Four air valves for a spray gun stand in a row inside a robot's arm. They need a common block that feeds them and holds them.

Datum: the middle of the block's foot, y along the row, z up toward the valves. The valves stand at y = -39, -13, 13 and 39. Each has a 6 mm inlet in the middle of its foot and two M4 screws at x = ±31; the feet are 72 x 22 mm. Supply air at 6 bar comes through an 8 x 6 mm tube to an elbow with a G1/4 stud, 9 mm long, which enters from the +y end. The arm offers a flat face with M6 threads, 12 mm deep, at (28, 58.5) and (-28, -58.5), in a space of 90 x 145 mm; past the block's +y end, 30 mm are free for the elbow, which stands out 23 mm.

All four valves may open at once, and none should starve another. The air is clean and dry. We need 150 a year.

One long drilling feeds all four valves. It is 11 mm across, 95 mm² against 28 in the supply tube, so pressure stays even along the row when every valve opens. It runs 108 mm in from the +y end and stops just past the last inlet, so there is no second end to plug. Its mouth is tapped G1/4.

That port sets the height: 22 mm leaves (22 - 13.2) / 2 = 4.4 mm of metal above and below the thread. The 6 mm inlets are drilled down 11 mm, to the middle of the gallery.

The block is 76 x 132 mm, enough to carry the valve feet. Two M6 screws hold it at opposite corners, with their heads sunk 7 mm so that they lie under the valves' level. M4 threads are 10 mm deep and stand well clear of the gallery.

6061-T6 mills and taps easily; anodising protects it. At 150 a year a casting would gain nothing.

CAD program (CadQuery, mm):

```python
"""Manifold."""

import cadquery as cq

G14 = 13.157  # pipe threads to ISO 228
PITCH = {4: 0.7, G14: 1.337}
CLEARANCE = {6: 6.6}
COUNTERBORE = {6: 11}
MANIFOLD = (76, 132, 22)
VALVE_PITCH = 26
VALVE = (50, 22, 62)


def drill(face, *runs):
    """A blind hole with a drill point, revolved about the local y axis; each run is a diameter and the depth at which it ends."""
    outline, start = [(0, 0)], 0
    for d, depth in runs:
        outline += [(d / 2, -start), (d / 2, -depth)]
        start = depth
    outline.append((0, -start - 0.3 * runs[-1][0]))
    return face.polyline(outline).close().revolve(360, (0, 0, 0), (0, 1, 0))


def tapped(face, size, depth, core):
    """A threaded hole with its deeper core hole."""
    return drill(face, (size, depth), (core, depth + 3 * PITCH[size]))


MANIFOLD_SPOTS = [(28, 58.5), (-28, -58.5)]
VALVE_SPOTS = [(0, (k - 1.5) * VALVE_PITCH) for k in range(4)]
VALVE_FEET = [(VALVE[0] + 12) / 2, -(VALVE[0] + 12) / 2]

manifold = (
    cq.Workplane("XY")
    .box(*MANIFOLD, centered=(True, True, False))
    .edges("|Z")
    .fillet(3)
    .faces(">Z")
    .workplane(origin=(0, 0, MANIFOLD[2]))
    .pushPoints(MANIFOLD_SPOTS)
    .cboreHole(CLEARANCE[6], COUNTERBORE[6], 7)
)

# valve threads
for _, y in VALVE_SPOTS:
    for x in VALVE_FEET:
        manifold = manifold.cut(tapped(cq.Workplane("XZ", origin=(x, y, MANIFOLD[2])), 4, 10, 3.3))

# gallery and its port
GALLERY_FACE = (0, MANIFOLD[1] / 2, MANIFOLD[2] / 2)
manifold = manifold.cut(tapped(cq.Workplane("ZY", origin=GALLERY_FACE), G14, 12, 11.8))
manifold = manifold.cut(drill(cq.Workplane("ZY", origin=GALLERY_FACE), (11, 108)))

# valve feeds
for x, y in VALVE_SPOTS:
    manifold = manifold.cut(drill(cq.Workplane("XZ", origin=(x, y, MANIFOLD[2])), (6, MANIFOLD[2] / 2)))

result = manifold
```
